The wrist of a show robot is bent by hand and then clamped. This piece sits between the two aluminium halves, as their pivot and their friction face.

- Wrist half: flat face with a recess 11 mm across and 2.8 mm deep round an M8 thread. A 4 mm pin stands out of the face 9 mm from the axis.
- Hand half: a lug 8 mm thick with an 11 mm hole. It swings 45° each way, and the pin runs in an arc slot in it.
- The two faces are 1 mm apart. Both halves are 26 mm across.
- The M8 screw and a 16 mm washer clamp the lug; tightening torque 18 N m.
- The joint must hold 21 N m.
- It's reset often, and the halves mustn't gall.
- Two per year.

Aluminium clamped on aluminium galls when it's turned, so a brass disc goes between them. It fills the 1 mm gap and is 25 mm across, just inside the halves. The standing pin passes through a 4.1 mm hole in it, so the disc stays put and only the lug slides.

At 18 N m the screw pulls with about 18 / (0.2 × 0.008) = 11 kN. With friction of 0.15 the disc (mean radius 9.4 mm) holds 15.9 N m. Under the screw's head (5.7 mm), where the washer slips first, there's another 9.6 N m, but only as long as the thread keeps the screw from turning. In the loosening direction the thread holds just 11.25 × (0.15 × 3.59 / cos 30° − 1.25 / 2π) = 4.8 N m. So that way the joint holds 20.6 N m, short of the 21 N m asked, and then the screw works loose; the other way it holds about 25 N m. The screw must be drawn up with 20 N m instead of 18: it then pulls with 12.5 kN, and the joint holds about 23 N m in its weaker direction.

A sleeve 10.95 mm across centres both halves. It enters the recess by 2.5 mm and the lug by 7 mm. It stops 1 mm short of the lug's outer face, so the washer clamps the lug and not the bush. The bore is 8.2 mm for the screw. It's turned from C360 bar, and the pin's hole is drilled in a jig.

CAD program (CadQuery, mm):

```python
"""Knuckle bush. The knuckle's pivot and friction disc; the stop pin keeps it from turning"""

import cadquery as cq

STOP_PIN_R = 9
STOP_PIN_D = 4
KNUCKLE_PIVOT, KNUCKLE_SPIGOT, KNUCKLE_BORE, KNUCKLE_DISC = (11, 7), 2.5, 8.2, (25, 1)  # the knuckle is a clamp: its M8 screw is drawn up with 20 N m

(disc, t), d, end = KNUCKLE_DISC, KNUCKLE_PIVOT[0] - 0.05, KNUCKLE_DISC[1] + KNUCKLE_PIVOT[1]

friction_disc = (
    cq.Workplane("XY")
    .circle(disc / 2)
    .moveTo(-STOP_PIN_R, 0)
    .circle((STOP_PIN_D + 0.1) / 2)
    .extrude(t)
)

bush = (
    cq.Workplane("XY", origin=(0, 0, -KNUCKLE_SPIGOT))
    .circle(d / 2)
    .extrude(KNUCKLE_SPIGOT + end)
    .faces("<Z").edges().chamfer(0.3)
    .faces(">Z").edges().chamfer(0.5)
    .union(friction_disc)
    .faces(">Z").workplane(origin=(0, 0, 0))
    .hole(KNUCKLE_BORE)
)

result = bush
```
